A robot's forearm swings 80° about a fixed shaft, 155 times a minute. This part houses the elbow's bearings and carries the forearm's lever plate. 800 a year.

Datum: the shaft's axis, with z = 0 midway between the bearings.

- Bearings: two sealed 6202 (15 x 35 x 11), centres at z ±30. They go in from opposite ends, and their outer rings turn with this part.
- Between the inner rings lies a loose spacer, 20 mm outside and 49 mm long. The shaft is pushed through after the bearings are in.
- Lever plate: 8 mm thick, its underside at z = 6; bore 46.4 mm, four 5.5 mm holes on a 60 mm circle. The forearm is bolted to this plate.
- The fork's inner faces lie at z ±46.
- A rod pulls on the lever plate with up to 450 N, by estimate, 50 mm from the axis and at z = 26.
- The surroundings are floury but covered.

The lever plate locates on a round body and the bearings need round seats, so the part is turned, from C45, and blackened.

The body is 46 mm across, which leaves 5.5 mm of wall round each bearing, and 73 mm long, well inside the fork. Each seat is bored to 34.98 mm for a press fit, because the outer rings turn under the load. It is 12 mm deep, so the bearing lies 1 mm below the end. Behind it the bore drops to 30 mm and gives the ring a shoulder.

In the middle a web with a 21 mm hole holds up the loose spacer; without it, the spacer would drop out of line before the shaft comes through.

A 72 mm flange, 6 mm thick, takes the lever plate on four M5 threads. The rod's torque goes through the plate into the forearm, as the hub runs free on its bearings. The screws pass on the pull, 450 N / 4 = 113 N across each, and its tilt, 450 N x 20 mm = 9 N m, or at most 9 N m / 60 mm = 150 N along one. Both are little for an M5. The upper bearing takes 450 x 56/60 = 420 N.

The model, in CadQuery:

```python
"""Hub. The brief's z = 0 lies at z = 46 here."""

import cadquery as cq

BAR = 16
BAR_Z = 44
ARM_Z = (-3, 95)
CRANK_Z = sum(ARM_Z) / 2
BEARING_D = 35
BEARING_W = 11
BEARING_SPAN = 60
BEARINGS_Z = [CRANK_Z + (s * BEARING_SPAN - BEARING_W) / 2 for s in (-1, 1)]
HUB_D, HUB_Z, HUB_FLANGE, HUB_FLANGE_T, HUB_BOLTS = 46, (9.5, 82.5), 72, 6, 60
HUB_SEAT, HUB_BORE, HUB_WEB = BEARING_D - 0.02, 30, (21, 8)  # seats N7; the web keeps the spacer in line for the shaft
ROCKER_Z = BAR_Z + BAR / 2

(low, high), (web_d, web_t) = HUB_Z, HUB_WEB

flange = (
    cq.Workplane("XY", origin=(0, 0, ROCKER_Z))
    .circle(HUB_FLANGE / 2)
    .circle(web_d / 2)
    .extrude(-HUB_FLANGE_T)
)
hub = (
    cq.Workplane("XY", origin=(0, 0, low))
    .circle(HUB_D / 2)
    .circle(web_d / 2)
    .extrude(high - low)
    .union(flange)
)
for end in ("<Z", ">Z"):
    hub = (
        hub.faces(end)
        .workplane(origin=(0, 0, 0))
        .cboreHole(HUB_BORE, HUB_SEAT, BEARINGS_Z[0] + BEARING_W - low, (high - low - web_t) / 2)
    )
hub = hub.faces("<Z or >Z").edges().chamfer(0.5)

bolts = (
    cq.Workplane("XY", origin=(0, 0, ROCKER_Z))
    .polarArray(HUB_BOLTS / 2, 45, 360, 4)
    .circle(5 / 2)
    .extrude(-HUB_FLANGE_T)
)

result = hub.cut(bolts)
```
